- The part is the upright shear member of a wing's rear spar, over its inner 1,303 mm. Stations are from the inner end.
- It stands between two bonded spar caps, about 122 mm apart at the inner end and 110 mm at the outer.
- An 8 mm root plate is bonded to its front face over the first 174 mm. At the outer end a splice plate covers the last 60 mm.
- Ribs of 1.5 mm sheet cross it at about 363, 745 and 1,127 mm, at 23° from square. They are in place before it and are open from above.
- Hinge brackets are screwed to its rear face at about 233 and 907 mm, each by two M6 screws 50 mm apart in height.
- An actuator hangs on its front face by four M6 screws, at about 967 and 1,047 mm, 60 mm apart in height.
- Shear: 6 kN, half of the outer wing's load at 2.5 g.
- Keep it light. 48 a year.

It is a flat tapered strip that must cross three ribs without being cut into pieces. I laser-cut it from 3 mm 7075-T6 and halve it into the ribs. Each slot is 3.5 mm wide, to allow for the skew, and runs from the lower edge to mid-height. The web then drops in from above.

The slots are the plate's weakest sections. About 59 mm of height remains at the first and 56 mm at the last, so at most 6,000 / (56 × 3) = 36 MPa on average. That is low, and 3 mm also gives the brackets and the actuator a firm seat.

The plate's own edges are too narrow for the glue to the caps. Outside the root plate they offer it only 3 mm, and it would take 6,000 / (120 × 3) = 17 MPa. An epoxy that breaks near 30 MPa in a lap test, and sooner when hot, should be trusted with about 10. So the web has 12 × 12 × 1.5 mm aluminium angles, bonded to its front face and to both caps. They are extruded, as a folded angle's round heel would cost glued width. The caps lean with the skins, so the angles are opened to 98° at the upper cap and 93° at the lower. They run from the root plate to the outer end, in lengths that fit between the ribs, and pass above and below the actuator's 84 mm case with 1.5 mm to spare. They bring the glue down to 6,000 / (120 × 12) = 4 MPa, and add 0.2 kg to the plate's 1.2 kg.

The angles are bonded to the plate first and go down between the ribs with it. The splice is then laid on from the front. It is 90 mm high and isn't turned to the spar's rise, so it comes closest to the upper cap at its inner end. The upright legs are cut to clear it. The upper one keeps 5.7 mm at its narrowest, where the glue takes 6,000 / (110 × 5.7) = 9.6 MPa. That is just within the 10, without counting the plate's own edge.

The eight holes for the brackets and the actuator are 6.6 mm, clearance for M6. Four 45 mm holes at mid-height save weight. They are left out wherever they would come within 45 mm of a screw station or the splice, and the root bay stays solid.

Plate and angles are anodised for bonding. Turned over, the same plate fits the other wing, with its angles on the other face. So 24 webs a year are right and 24 left.

The part in CadQuery (millimetres):

```python
"""Rear inner web. X runs outward along the spar, Y up and Z aft. The inner end, from which the stations count, is at x = 283."""

import math
from functools import cache
import cadquery as cq

SKIN = 0.8
BOND = 0.1  # bond line under the skins
SEAM = 0.3  # half the gap between two fixed panels
SIDES = (1, -1)
UPPER, LOWER = 1, -1
ROOT_Y = 2640
ROOT_ROW = (4250, 5600, 100, 110, 80)  # leading edge x, trailing edge x, chord z, depth above the chord, depth below
EDGE_HALF = 1  # half the thickness of a trailing edge
TIP_Y = 5725
TIP_ROW = (5865, 6905, 282, 84, 38)
WASHOUT = 18  # the tip's trailing edge stands this much higher than its leading edge
CLEAR = {6: 6.6}  # ISO 273 clearance holes
REAR_SPAR_X = 5055
RIB_T = 1.5
REAR_SPAR_T = 8
RIB_START = 2680
RIB_PITCH = 352
RIB_COUNT = 9
TIP_RIB_Y = 5660
WING_SEAM = RIB_START + 4 * RIB_PITCH - 12  # just inboard of the fifth rib
REAR_SPAR_AHEAD = 460  # ahead of the trailing edge
CAP = (25, 6)  # width, thickness
SPAR_WEB = 3
TONGUE_END_Y = 2860
CAP_START_Y = 2700
CAP_END_Y = 5640
WEB_SPLICE_Y = 3900
SURFACE_CHORD = 280
ELEVON_START_Y = 2780
ELEVON_PITCH = 1530
ELEVON_HINGES = (76, 750, 1290)
BRACKET_SCREWS = (-25, 25)
SERVO_SCREWS = [(y, z) for y in (-30, 30) for z in (25, 105)]
SERVO_AT = 785
CAP_ANGLE = (12, 1.5)  # extruded angles bond the web to the caps: leg, wall
WEB_SPLICE = (120, 90)  # length, height; half of its length lies on this web


def steps(a, b, count):
    return [a + (b - a) * k / count for k in range(count + 1)]


def foil(u):
    """Thickness of the aerofoil at u squared of its chord: 1 at a third of it."""
    return 1.5 * math.sqrt(3) * u * (1 - u * u)


def blunt(share):
    """Room for the seam at the leading edge, and for two skins at the trailing edge."""
    return BOND / 2 + EDGE_HALF * share


def wing_row(y):
    share = (y - ROOT_Y) / (TIP_Y - ROOT_Y)
    return [a + (b - a) * share for a, b in zip((*ROOT_ROW, 0), (*TIP_ROW, WASHOUT))]


def outer_z(x, y, side):
    lead, trail, z, above, below, twist = wing_row(y)
    share = max((x - lead) / (trail - lead), 0)
    return z + twist * share + side * ((above if side > 0 else below) * foil(math.sqrt(share)) + blunt(share))


def normal_at(x, y, side):
    z = outer_z(x, y, side)
    return cq.Vector(z - outer_z(x + 0.01, y, side), z - outer_z(x, y + 0.01, side), 0.01).normalized() * side


def inner_z(x, y, side, depth=SKIN + BOND):
    """Height of what is bonded under the upper or the lower skin."""
    return outer_z(x, y, side) - depth / normal_at(x, y, side).z


def middle_point(x, y):
    return cq.Vector(x, y, (outer_z(x, y, UPPER) + outer_z(x, y, LOWER)) / 2)


def hinge_point(y):
    return middle_point(wing_row(y)[1] - SURFACE_CHORD, y)


@cache
def hinge_plane():
    """Inner end of the right elevons' hinge line: Z along it, X level and aft, Y down."""
    along = (hinge_point(TIP_RIB_Y) - hinge_point(ELEVON_START_Y)).normalized()
    return cq.Plane(hinge_point(ELEVON_START_Y), along.cross(cq.Vector(0, 0, 1)), along)


def linkage():
    """In the hinge's frame: the rear spar's back and the height of its middle."""
    y = 5100
    spar = hinge_plane().toLocalCoords(middle_point(wing_row(y)[1] - REAR_SPAR_AHEAD, y))
    return spar.x + REAR_SPAR_T / 2 + SPAR_WEB, round(spar.y)


def spar_point(y):
    return cq.Vector(wing_row(y)[1] - REAR_SPAR_AHEAD, y, 0)


@cache
def kink():
    """Where the line of the wing spar meets the body's spar."""
    share = (REAR_SPAR_X + REAR_SPAR_AHEAD - ROOT_ROW[1]) / (TIP_ROW[1] - ROOT_ROW[1])
    return spar_point(ROOT_Y + share * (TIP_Y - ROOT_Y))


@cache
def spar_plane():
    """X from the kink along the spar, Y up, Z aft."""
    way = (spar_point(TIP_Y) - kink()).normalized()
    return cq.Plane(kink(), way, way.cross(cq.Vector(0, 0, 1)))


def spar_x(y, aft=0):
    plane = spar_plane()
    return (y - plane.origin.y - aft * plane.zDir.y) / plane.xDir.y


@cache
def cap_tilt(side):
    """The rear caps lean with the skins: their rise toward aft."""
    ahead, behind = (spar_plane().toWorldCoords((spar_x(WING_SEAM), 0, aft)) for aft in (0, 1))
    return inner_z(behind.x, behind.y, side) - inner_z(ahead.x, ahead.y, side)


@cache
def cap_line(side):
    """The two ends of a cap's hidden face, in the spar's plane."""
    (width, thickness), tilt = CAP, cap_tilt(side)
    ends = []
    for x in (spar_x(CAP_START_Y), spar_x(CAP_END_Y)):
        edges = {aft: spar_plane().toWorldCoords((x, 0, aft)) for aft in (width / 2, -width / 2)}
        skin = min(side * (inner_z(p.x, p.y, side, SKIN + BOND / 4) - tilt * aft) for aft, p in edges.items())
        ends.append((x, side * (skin - 1.002 * thickness * math.hypot(1, tilt))))
    return ends


def cap_z(side, x, faces=(0,)):
    """Height of a square edge under a cap, whose faces lie so far aft."""
    (ax, ay), (bx, by) = cap_line(side)
    return ay + (by - ay) * (x - ax) / (bx - ax) + side * min(side * cap_tilt(side) * aft for aft in faces)


def spar_middle(x):
    return (cap_z(UPPER, x) + cap_z(LOWER, x)) / 2


def elevon_screws():
    """Screws of the hinge brackets and the actuators, in the rear spar's plane."""
    back, middle = linkage()
    spots = [(y, z) for z in ELEVON_HINGES for y in BRACKET_SCREWS] + [(y, SERVO_AT + z) for y, z in SERVO_SCREWS]
    points = [hinge_plane().toWorldCoords((back, middle + y, start + z)) for start in (0, ELEVON_PITCH) for y, z in spots]
    return [spar_plane().toLocalCoords(p).toTuple()[:2] for p in points]


def halving(inside, across):
    """Half the width of a slot for a plate, in another that crosses it at the spar's sweep."""
    way = spar_plane().xDir
    return (inside + across * way.x) / 2 / way.y + SEAM


web_offset = (REAR_SPAR_T + SPAR_WEB) / 2
x0, x1 = spar_x(CAP_START_Y), spar_x(WEB_SPLICE_Y)
faces = [web_offset + SPAR_WEB / 2, web_offset - SPAR_WEB / 2]
outline = [(x, cap_z(side, x, faces)) for x, side in ((x0, LOWER), (x1, LOWER), (x1, UPPER), (x0, UPPER))]
ribs = [spar_x(RIB_START + k * RIB_PITCH, web_offset) for k in range(RIB_COUNT)]
crossed = [x for x in ribs if x0 < x < x1]
half = halving(RIB_T, SPAR_WEB)
screws = [(x, z) for x, z in elevon_screws() if x0 < x < x1]
taken = [x for x, _ in screws] + [x1 + x for x in (-50, 0, 50)]
spots = [x for a, b in zip(ribs[1:], ribs[2:]) for x in steps(a, b, 4)[1:-1] if x0 < x < x1 and all(abs(x - t) > 45 for t in taken)]


def cap_angle(side, a, b):
    """On the web's front face from a to b. Its other leg leans with the cap, a bond line away from it."""
    (leg, wall), front = CAP_ANGLE, -SPAR_WEB / 2

    def under(z, depth):
        return a, cap_z(side, a, [web_offset + z]) - side * (BOND + depth), z

    end = cap_z(side, a, faces) - side * leg
    section = [under(front, 0), under(front - leg, 0), under(front - leg, wall), under(front - wall, wall), (a, end, front - wall), (a, end, front)]
    rise = cap_z(side, b) - cap_z(side, a)
    solid = cq.Solid.extrudeLinear(cq.Wire.makePolygon(section, close=True), [], cq.Vector(b - a, rise, 0))
    return cq.Workplane(obj=solid)


way = spar_plane().xDir
starts = [spar_x(TONGUE_END_Y) + SEAM, *(x + half for x in crossed)]
ends = [*(x - half - CAP_ANGLE[0] * way.x / way.y for x in crossed), x1]  # ahead of the web the skewed ribs lie further inboard

web = cq.Workplane("XY").polyline(outline).close().extrude(SPAR_WEB / 2, both=True)
for x in crossed:
    slot = cq.Workplane("XY").box(2 * half, spar_middle(x) + 100, 10, centered=(True, False, True))
    web = web.cut(slot.translate((x, -100, 0)))
web = web.pushPoints(screws).circle(CLEAR[6] / 2).cutBlind(SPAR_WEB, both=True)
web = web.pushPoints([(x, spar_middle(x)) for x in spots]).circle(45 / 2).cutBlind(SPAR_WEB, both=True)

# room for the splice
room = cq.Workplane("XY").box(WEB_SPLICE[0] + 2 * SEAM, WEB_SPLICE[1] + 2 * SEAM, 10).translate((x1, spar_middle(x1), 0))

# the angles are bonded to the plate, and drawn as one with it
for side in SIDES:
    for a, b in zip(starts, ends):
        web = web.union(cap_angle(side, a, b).cut(room))

result = web
```
